Design the upper front panel of a plate washer, which staff take off without tools to reach needles and door. From the front wall's face, the middle and the bench: four posts at y ±136, z 122 and 177, end 22.5 mm in front of the wall with 6 mm magnets in their tips. The wall has 5.8 mm holes at y ±170, z 130.5, for locating it. The covers behind are 360 wide and 205 high, and the panel should continue their outline. A lower panel ends at z 104.8, but two tongues on it, 40 wide at y ±95 and 1.5 thick, reach up to z 113 behind the upper panel's front, with their faces 22.5 mm in front of the wall. Through the front passes a rail 104 wide, with plates on it that reach z 151.5. Nothing but its own weight and handling loads it; splashes of salt buffer are wiped off. 120 are needed a year.

The posts' magnets can hold the panel directly if it is steel, so it needs no catches. I use 1.5 mm DC01, folded into a shallow box 24 mm deep: its front then rests on the post tips at 22.5. Powder coat protects it.

The sides and lid carry on the covers' 360 by 205 outline and stop 0.8 mm short of the wall. The lower edge is at z 105.2, which leaves a 0.4 mm joint. An opening 110 wide, up to z 155, clears the rail by 3 mm on each side and the plates by 3.5 above.

Magnets hold but don't place. So each side has a tab, 31 high, turned in 17 mm along the wall, to carry a pin for the locating hole at y 170. The tabs are bent first, then the sides and the lid, since a press brake couldn't get at them later. Relief cuts of 1.5 mm above and below free them from the sides.

CAD program (build123d, mm):

```python
"""Upper fascia."""

import math
from build123d import *

HALF_W = 180
TOP = 205
SHEET, BEND_R = 1.5, 1.5  # cut edges are broken 0.2 to 0.3 by brushing, before the coat
INNER = HALF_W - SHEET
FASCIA_D, FASCIA_SPLIT, FASCIA_GAP, TAB_GAP, TAB_W = 24, 105, 0.8, 0.3, 17
SLOT_HALF = 55
SLOT_HIGH = 155
UPPER_PIN_Z = 130.5
TAB_H = 31
CUT = Mode.SUBTRACT


def block(x, y, z, mode=Mode.ADD):
    """A box between pairs of coordinates."""
    with Locations(tuple(sum(pair) / 2 for pair in (x, y, z))):
        Box(*(abs(b - a) for a, b in (x, y, z)), mode=mode)


def span(u, v, r=0, mode=Mode.ADD):
    """A rectangle between pairs of coordinates, with corners of radius r."""
    with Locations((sum(u) / 2, sum(v) / 2)):
        sizes = abs(u[1] - u[0]), abs(v[1] - v[0])
        RectangleRounded(*sizes, r, mode=mode) if r else Rectangle(*sizes, mode=mode)


def outline(corners, mode=Mode.ADD):
    """A polygon of (u, v) or (u, v, radius) corners."""
    face = Face(Wire.make_polygon([(c[0], c[1], 0) for c in corners]))
    for u, v, r in [c for c in corners if len(c) == 3]:
        face = face.fillet_2d(r, [face.vertices().sort_by_distance((u, v, 0))[0]])
    add(face if face.normal_at().Z > 0 else -face, mode=mode)


def folded(outside, t=SHEET):
    """The section of a sheet bent square at each corner of its outside line; the metal lies to the left."""
    points = [Vector(p) for p in outside]
    lefts = [(b - a).normalized().rotate(Axis.Z, 90) * t for a, b in zip(points, points[1:])]
    inside = [p + a + b for p, a, b in zip(points, [Vector(), *lefts], [*lefts, Vector()])]
    bent = lambda line, r: [(p.X, p.Y, r) if 0 < k < len(line) - 1 else (p.X, p.Y) for k, p in enumerate(line)]
    outline(bent(points, 2 * t) + bent(inside, t)[::-1])


def both(a):
    return (-a, a)


edge_z = FASCIA_SPLIT + 0.2
lid_z = TOP
pin_z = UPPER_PIN_Z
notch_z = SLOT_HIGH

way, zone = math.copysign(1, lid_z - edge_z), SHEET + BEND_R
back, root, relief = -FASCIA_GAP, -TAB_GAP - zone, 1.5
with BuildPart() as box:
    with BuildSketch(Plane.XY.offset(edge_z)):  # front and sides
        folded([(back, HALF_W), (-FASCIA_D, HALF_W), (-FASCIA_D, -HALF_W), (back, -HALF_W)])
    extrude(amount=lid_z - way * zone - edge_z)
    with BuildSketch(Plane.XZ):  # lid
        line = [(back, lid_z), (-FASCIA_D, lid_z), (-FASCIA_D, lid_z - way * 10)]
        folded(line if way > 0 else line[::-1])
    extrude(amount=HALF_W - zone, both=True)
    block((zone - FASCIA_D, back), both(INNER - 0.3), (lid_z, lid_z - way * SHEET))
    for side in (-1, 1):
        wall = (side * INNER, side * HALF_W)
        block((zone - FASCIA_D, back), wall, (lid_z - way * zone, lid_z))  # the sides close the corners
        block((root - 1, 0), wall, (pin_z - TAB_H / 2 - relief, pin_z + TAB_H / 2 + relief), CUT)
        with BuildSketch(Plane.XY.offset(pin_z)):
            line = [(root - 2, side * HALF_W), (-TAB_GAP, side * HALF_W), (-TAB_GAP, side * (HALF_W - TAB_W))]
            folded(line if side < 0 else line[::-1])
        extrude(amount=TAB_H / 2, both=True)
    with BuildSketch(Plane.YZ.offset(-FASCIA_D)):  # the rail passes
        span(both(SLOT_HALF), (edge_z - way * 10, notch_z), 4 if way > 0 else 1.5)
    extrude(amount=SHEET, mode=CUT)

result = box.part
```
